Please design the fixed ring gear of a robot finger's hinge. Two stand mirrored in each joint, with z measured outward from the joint's middle (mm).

Three planets, 12 teeth, module 0.3, 25 degrees, shift 0.42, orbit at 3.36 radius and roll in its 33 teeth; their teeth end at z 4.1. A carrier disc 11.37 across turns inside it from z 4.15 to 5.65.

It sits in an aluminium cheek: bore 13 from z 4.2 to 5.3, then a counterbore 15.2 to the outer face at z 6.5. In one of the two cheeks, two ledges for a circuit board stand in that counterbore, clear of the keyway, and reach in to 7.1 radius. A keyway 2 wide runs out to 8.5 radius. Both rings' teeth must stand in line. A gear passes at z 6.7.

The moving ring's bush, bore 12.99, runs on its inner end from z 2.4 to 4.15. That ring's own teeth end at z 2.4.

Each one holds 0.6 N m at peak. Yearly need: 3,000.

One piece does three jobs: ring gear, trunnion and anchor. It needs hard teeth and a hard running surface, so I take 420 stainless, turned, broached, hardened, and ground on its seats.

The inner end is ground to 12.96 mm for the bush, and starts at z 2.5 to clear the moving teeth. From z 4.4 to 5.3 it grows to 13.04 mm and presses into the cheek, up to a 14 mm shoulder that sets its depth. A press 0.9 mm long shouldn't carry the torque alone, so a key does. It bears on the keyway from 7.6 to 8.4 mm radius over 1.2 mm of height: 0.6 N m / 8 mm = 75 N, or 78 MPa on the aluminium. The key enters before the press bites, so the ring can still be turned into line.

The teeth are broached through from the key as reference, which makes any two rings match. Above z 4.1 the bore opens to 11.4 mm for the disc.

The part in FreeCAD (millimetres):

```python
"""Fixed ring. Pressed into a cheek as far as its shoulder; its key enters the keyway before the fit bites. The output ring turns on its inner end."""

import math
import FreeCAD as App
import Part
from FreeCAD import Vector

FORK_Z = 4.2
CORE_Z = 6.5
MODULE, PRESSURE_ANGLE, BACKLASH = 0.3, 25, 0.02
FIXED_RING = (33, 1.21, MODULE)
RING_TIP_R, RING_ROOT_R = 5.02, 5.62
FIXED_TEETH_Z = 4.1
CHEEK_BORE = 13
TRUNNION_D = 12.96
TRUNNION_Z = 2.5
SHOULDER_D = 14
SHOULDER_Z = 5.3
KEY_W = 2
KEY_R = 8.4
CARRIER_D = 11.4
PRESS = 0.04
SNUG = 0.02


def polar(radius, angle):
    return Vector(radius * math.cos(math.radians(angle)), radius * math.sin(math.radians(angle)), 0)


def rod(d, z0, z1):
    return Part.makeCylinder(d / 2, abs(z1 - z0), Vector(0, 0, min(z0, z1)))


def inside_corners(part):
    """The upright edges where the key meets the round shoulder."""
    middle = (SHOULDER_Z + CORE_Z) / 2
    return [e for e in part.Edges if abs(e.CenterOfMass.z - middle) < 0.001 and e.CenterOfMass.x < KEY_R - 0.1]


def rims(part, d, *heights):
    """The circular edges of that diameter at those heights."""
    return [e for e in part.Edges if isinstance(e.Curve, Part.Circle) and abs(2 * e.Curve.Radius - d) < 0.001 and any(abs(e.Curve.Center.z - z) < 0.001 for z in heights)]


def gear_outline(teeth, shift, module, radii, angle=PRESSURE_ANGLE, backlash=BACKLASH):
    """Involute teeth with one tooth on +X, each flank an arc between the two radii."""
    alpha = math.radians(angle)
    pitch = module * teeth / 2
    base = pitch * math.cos(alpha)
    root, tip = radii
    thick = module * (math.pi / 2 + 2 * shift * math.tan(alpha)) - backlash

    def flank(radius, k, side):
        roll = math.acos(min(base / radius, 1))
        half = thick / (2 * pitch) + math.tan(alpha) - alpha - math.tan(roll) + roll
        return polar(radius, 360 * k / teeth + side * math.degrees(half))

    middle = (root + tip) / 2
    edges = []
    for k in range(teeth):
        edges.append(Part.Arc(*(flank(r, k, -1) for r in (root, middle, tip))).toShape())
        edges.append(Part.makeLine(flank(tip, k, -1), flank(tip, k, 1)))
        edges.append(Part.Arc(*(flank(r, k, 1) for r in (tip, middle, root))).toShape())
        edges.append(Part.makeLine(flank(root, k, 1), flank(root, k + 1, -1)))
    return Part.Face(Part.Wire(edges))


def ring_teeth(gear):
    return gear_outline(*gear, radii=(RING_TIP_R, RING_ROOT_R), backlash=-BACKLASH)


key = Part.makeBox(KEY_R, KEY_W - SNUG, CORE_Z - SHOULDER_Z, Vector(0, (SNUG - KEY_W) / 2, SHOULDER_Z))
shoulder = rod(SHOULDER_D, SHOULDER_Z, CORE_Z).fuse(key).removeSplitter()
shoulder = shoulder.makeFillet(0.8, inside_corners(shoulder))

trunnion = rod(TRUNNION_D, TRUNNION_Z, SHOULDER_Z)
trunnion = trunnion.makeChamfer(0.2, rims(trunnion, TRUNNION_D, TRUNNION_Z))

ring = shoulder.multiFuse([rod(CHEEK_BORE + PRESS, FORK_Z + 0.2, SHOULDER_Z), trunnion]).removeSplitter()
ring = ring.cut(rod(CARRIER_D, FIXED_TEETH_Z, CORE_Z))
ring = ring.makeChamfer(0.3, rims(ring, CARRIER_D, CORE_Z))
ring = ring.cut(ring_teeth(FIXED_RING).extrude(Vector(0, 0, CORE_Z)))

result = ring
Part.show(result)
```
